Outer ring for one of the two main ball bearings in a robot joint. Heights count from the shoulder that it seats against.
- Seat in the case: 148 mm bore, 12.5 mm deep to the neighbouring seal. The shoulder runs in to 140 mm and is notched by pin grooves.
- Balls: thirty-five of 10 mm, on a 135 mm circle at height 6.5. They bear at 40°, pushing outward and toward the shoulder. The caged row must drop in from the open side.
- Behind the shoulder plane, 6 mm pins on a 140 mm circle and two discs, whose tips reach radius 69.6, must be kept from wandering out.
- Load: 22 kN preload, and a tilting moment of 4,300 N m at worst, under which the contact climbs to 74°.
- The fit in the case should supply most of the preload.
- 16,000 a year.

This ring has two jobs, raceway and end stop, and its flat back does the second. The bore is 135 mm, so the back covers nearly the whole end of each pin and catches the disc tips on the thrown side.

The raceway has a radius of 5.2 mm, 52% of the ball. It runs on almost to 90° on the loaded side, well past 74°. On the open side it ends at its widest, 145.1 mm, which lets the ball row drop in. The wall there is only 1.5 mm, but the load goes the other way, where 2.7 mm stand behind the 40° contact and the shoulder backs the ring.

The outside is 148.06 mm. That 0.06 mm of press closes the raceway onto the balls and gives most of the preload. A height of 10 mm stays 2.5 mm short of the seal. I turn it from 100Cr6 tube, harden it, and grind both faces, outside and raceway.

CAD program (CadQuery, mm):

```python
"""Bearing ring. Outer ring of a main bearing; its back, z = 0, also keeps pins and discs in."""

import math
import cadquery as cq

EDGE = 0.5  # broken edges and lead-ins
FINE_EDGE = 0.3
PIN_ZONE = 22  # between the case's two shoulders
RING_D = 148  # seats of the main bearing rings
BALL_D = 10
BALL_CIRCLE = 135
BALL_SPAN = 35  # from row to row
CONTACT_ANGLE, RACE_R = 40, 5.2
RACE_OFFSET = RACE_R - BALL_D / 2  # of a raceway's centre from the ball's, along the line of contact
RING_HEIGHT, RING_BORE, RING_PRESS = 10, 135, 0.06


def polar(r, angle):
    return r * math.cos(math.radians(angle)), r * math.sin(math.radians(angle))


def outer_raceway():
    """Foot, middle and shoulder (r, z) of the ring's raceway, from the ring's back."""
    dr, dz = polar(RACE_OFFSET, CONTACT_ANGLE)
    r, z = BALL_CIRCLE / 2 - dr, (BALL_SPAN - PIN_ZONE) / 2 + dz
    touch = polar(RACE_R, CONTACT_ANGLE)
    return (r + RACE_R, z), (r + touch[0], z - touch[1]), (RING_BORE / 2, z - math.sqrt(RACE_R**2 - (RING_BORE / 2 - r) ** 2))


foot, middle, shoulder = outer_raceway()
outside = RING_D + RING_PRESS
ring = (
    cq.Workplane("XZ")
    .moveTo(RING_BORE / 2, 0)
    .lineTo(outside / 2 - EDGE, 0)
    .lineTo(outside / 2, EDGE)
    .lineTo(outside / 2, RING_HEIGHT - FINE_EDGE)
    .lineTo(outside / 2 - FINE_EDGE, RING_HEIGHT)
    .lineTo(foot[0] + FINE_EDGE, RING_HEIGHT)
    .lineTo(foot[0], RING_HEIGHT - FINE_EDGE)
    .lineTo(*foot)
    .threePointArc(middle, shoulder)
    .close()
    .revolve(360, (0, 0, 0), (0, 1, 0))
)

result = ring
```
